The face half of a desk robot's ball-shaped head holds the visor and, with the rear half, traps two ear caps and the neck collar. All positions are from the ball's centre. The rear half meets it on the upright plane through the centre, on a rim of 78 mm; its screw bosses reach 9 forward of that plane at (±22, -19.5) and (±15, 27.5), across and up, with 4.1 mm counterbores. The visor is 61 x 32, from 11 below to 21.5 above the centre, and its three tabs are screwed on from behind at (±11, -14.6) and (0, 25.6), their front faces 20.6 forward. All seven screws are 2.2 mm tapping screws; they enter the posts 6.9 deep from the rear half, 6.3 at the visor's lower tabs and 4.4 at the upper one. Ear caps and collar are 30 mm rounds with a 33.4 flange, 2 thick, beginning 32 out; the ears point 11.5° below level, the collar straight down. The collar's flange has flats 30.2 apart, through which the neck turns the head with up to 1.5 N m. Falls on the face are normal. Yearly need: 3,000.

A half ball in ABS with a 1.8 mm wall, injection-moulded, gives a smooth face with no screws in it, since all of them come from behind.

The seam runs through the axes of both ears and the collar. Each half therefore holds half of every bore and groove, open toward the seam, and the core can form them without slides. Behind the grooves the inside is flattened at 30.6 from the centre, which leaves 1.2 mm of wall at the seam, and 1.7 at the groove's deepest, to carry the flanges.

The collar's groove has flats too. With their draft they stand 30.4 apart at the seam and 30.3 where the collar's flats end, so the head turns with the neck with little play.

Four posts end 9 mm forward of the seam, each with a 4 mm spigot that locates the rear half. Three more posts end at the visor's tabs. The window leaves about 0.1 mm a side round the visor.

In a fall on the face the visor lands first, and since it went in from behind, its three tabs alone would not keep it from being driven in. The robot's 1.65 kg, falling about 0.18 m, bring 2.9 J; stopped in the 6 mm or so that the head can give before the chest touches, that peaks near 1 kN. The upper tab takes nearly half and bends at about 240 N, so on its tabs alone the visor would give way at about 0.5 kN. It is therefore also glued into the window all round, with a two-part polyurethane adhesive that does not craze polycarbonate: 160 mm of edge, at least 1.8 deep, holds 1.4 kN at 5 MPa. The glue goes on the window's edge before the visor comes in, what is pushed out in front is wiped off while wet, and the screws hold the visor until it has set. A scratched or broken visor is then replaced together with the face half.

The model, in FreeCAD:

```python
"""Head front."""

import math

import FreeCAD as App
import Part
from FreeCAD import Vector

WALL = 1.8
DRAFT = 1.2  # degrees, on skins
RIB_DRAFT = 0.55  # degrees, on ribs, posts and pockets
FIT = 0.05  # a side, round what a moulding holds
PILOT_D = 1.7
POST_D = 4.6
SPIGOT_D = 4
SPIGOT = 1
HEAD_R = 39
VISOR = [(0, -11.2, 110), (31, -8.4, 14.4), (30, 21.4, 15), (-30, 21.4, 15), (-31, -8.4, 14.4)]
VISOR_TABS, VISOR_TAB_Z, VISOR_TAB_T = [(-11, -14.6), (11, -14.6), (0, 25.6)], 19, 1.6
HEAD_SCREWS, HEAD_MEET = [(-22, -19.5), (22, -19.5), (-15, 27.5), (15, 27.5)], 9
EAR_TILT = 11.5
EAR_D = 30
FLANGE_D, FLANGE_Z, FLANGE_T, FLANGE_FLATS, HEAD_FLAT = 33.4, 32, 2, 30.2, 30.6  # ear caps and collar lie in grooves


def tan(degrees):
    return math.tan(math.radians(degrees))


def outline(points, grow=0.0, z=0.0):
    """The closed convex outline through counter-clockwise corners (x, y, radius), moved outward by grow."""
    corners = [Vector(p[0], p[1], z) for p in points]
    edges, ends = [], []
    for k, corner in enumerate(corners):
        a = (corner - corners[k - 1]).normalize()
        b = (corners[(k + 1) % len(corners)] - corner).normalize()
        bend = math.atan2(a.cross(b).z, a.dot(b))
        corner = corner + Vector(a.y + b.y, -a.x - b.x, 0) * (grow / (1 + a.dot(b)))
        r = points[k][2] and points[k][2] + grow
        reach = r * math.tan(bend / 2)
        middle = corner + (b - a).normalize() * (r / math.cos(bend / 2) - r)
        ends.append((corner - a * reach, middle, corner + b * reach))
    for k, (start, middle, end) in enumerate(ends):
        if (start - ends[k - 1][2]).Length > 1e-6:
            edges.append(Part.LineSegment(ends[k - 1][2], start).toShape())
        if points[k][2]:
            edges.append(Part.Arc(start, middle, end).toShape())
    return Part.Wire(edges)


def prism(points, z0, z1, grow=0.0, draft=RIB_DRAFT):
    """An outline, true at z0, drawn to z1; with a positive draft it narrows toward +z."""
    far = grow - (z1 - z0) * tan(draft)
    return Part.makeLoft([outline(points, grow, z0), outline(points, far, z1)], True, True)


def rect(x0, y0, x1, y1, r=0.0):
    return [(x0, y0, r), (x1, y0, r), (x1, y1, r), (x0, y1, r)]


def moved(points, x=0.0, y=0.0, angle=0.0):
    """Corners turned by angle about the origin, then shifted."""
    c, s = math.cos(math.radians(angle)), math.sin(math.radians(angle))
    return [(x + p[0] * c - p[1] * s, y + p[0] * s + p[1] * c, *p[2:]) for p in points]


def peg(x, y, d, z0, z1, draft=RIB_DRAFT):
    """A round of diameter d at z0, drawn to z1; with a positive draft it narrows toward +z."""
    low, high = sorted([(z0, d / 2), (z1, d / 2 - (z1 - z0) * tan(draft))])
    return Part.makeCone(low[1], high[1], high[0] - low[0], Vector(x, y, low[0]))


def lying(d, angle, start, end):
    """A round whose axis lies in z = 0, through the origin at angle to X, from start to end along it."""
    cylinder = Part.makeCylinder(d / 2, end - start, Vector(0, 0, start))
    turn = App.Rotation(Vector(0, 0, 1), angle) * App.Rotation(Vector(0, 1, 0), 90)
    cylinder.Placement = App.Placement(Vector(0, 0, 0), turn)
    return cylinder


def ball(r, z0=-1.0):
    """The part of a ball above z0."""
    return Part.makeSphere(r, Vector(0, 0, 0), Vector(0, 0, 1), math.degrees(math.asin(z0 / r)), 90, 360)


HEAD_PORTS = (-EAR_TILT, 180 + EAR_TILT, -90)


def head_form(wall=0.0):
    form = ball(HEAD_R - wall, -1 if wall else 0)
    if wall == WALL:  # flats behind the grooves for ear caps and collar
        form = form.cut([prism(moved(rect(HEAD_FLAT, -25, 45, 25), angle=a), -2, 30, 0, -DRAFT) for a in HEAD_PORTS])
    return form


def post(x, y, meet):
    """The boss for a screw's thread."""
    return peg(x, y, POST_D, meet, 60, -RIB_DRAFT)


def spigot(x, y, meet=0.0):
    return peg(x, y, SPIGOT_D, meet + 0.5, meet - SPIGOT, -3)


def pilot(x, y, top, meet=0.0):
    return peg(x, y, PILOT_D + 0.1, meet - 2, top)


def head_grooves():
    """Bores and grooves for the two ear caps and the collar, whose groove has flats."""
    tools = []
    for a in HEAD_PORTS:
        half = FLANGE_FLATS / 2 - FIT if a == -90 else 20
        slot = prism(moved(rect(FLANGE_Z - FIT, -half, FLANGE_Z + FLANGE_T + FIT, half), angle=a), 17, -1)
        tools += [
            lying(EAR_D + 2 * FIT, a, FLANGE_Z + 0.5, 42),
            lying(EAR_D - 3, a, HEAD_FLAT - 2, FLANGE_Z + 1),
            lying(FLANGE_D + 0.2, a, 30, 38).common(slot),
        ]
    return tools


def head_ceiling(x, y):
    return math.sqrt((HEAD_R - WALL) ** 2 - x * x - y * y) - 0.6


def visor_window():
    """The visor is glued in all round, in a gap of about 0.1 a side."""
    return prism(VISOR, 10, 42, 0.3)


tab_top = VISOR_TAB_Z + VISOR_TAB_T
room = head_form(WALL)
room = room.cut([post(*p, HEAD_MEET) for p in HEAD_SCREWS] + [post(*p, tab_top) for p in VISOR_TABS])

part = head_form().cut(room)
part = part.fuse([spigot(*p, HEAD_MEET) for p in HEAD_SCREWS])
part = part.cut([visor_window()] + head_grooves())
part = part.cut(
    [pilot(*p, head_ceiling(*p) - 0.5, HEAD_MEET) for p in HEAD_SCREWS]
    + [pilot(*p, head_ceiling(*p), tab_top) for p in VISOR_TABS]
)

result = part
Part.show(result)
```
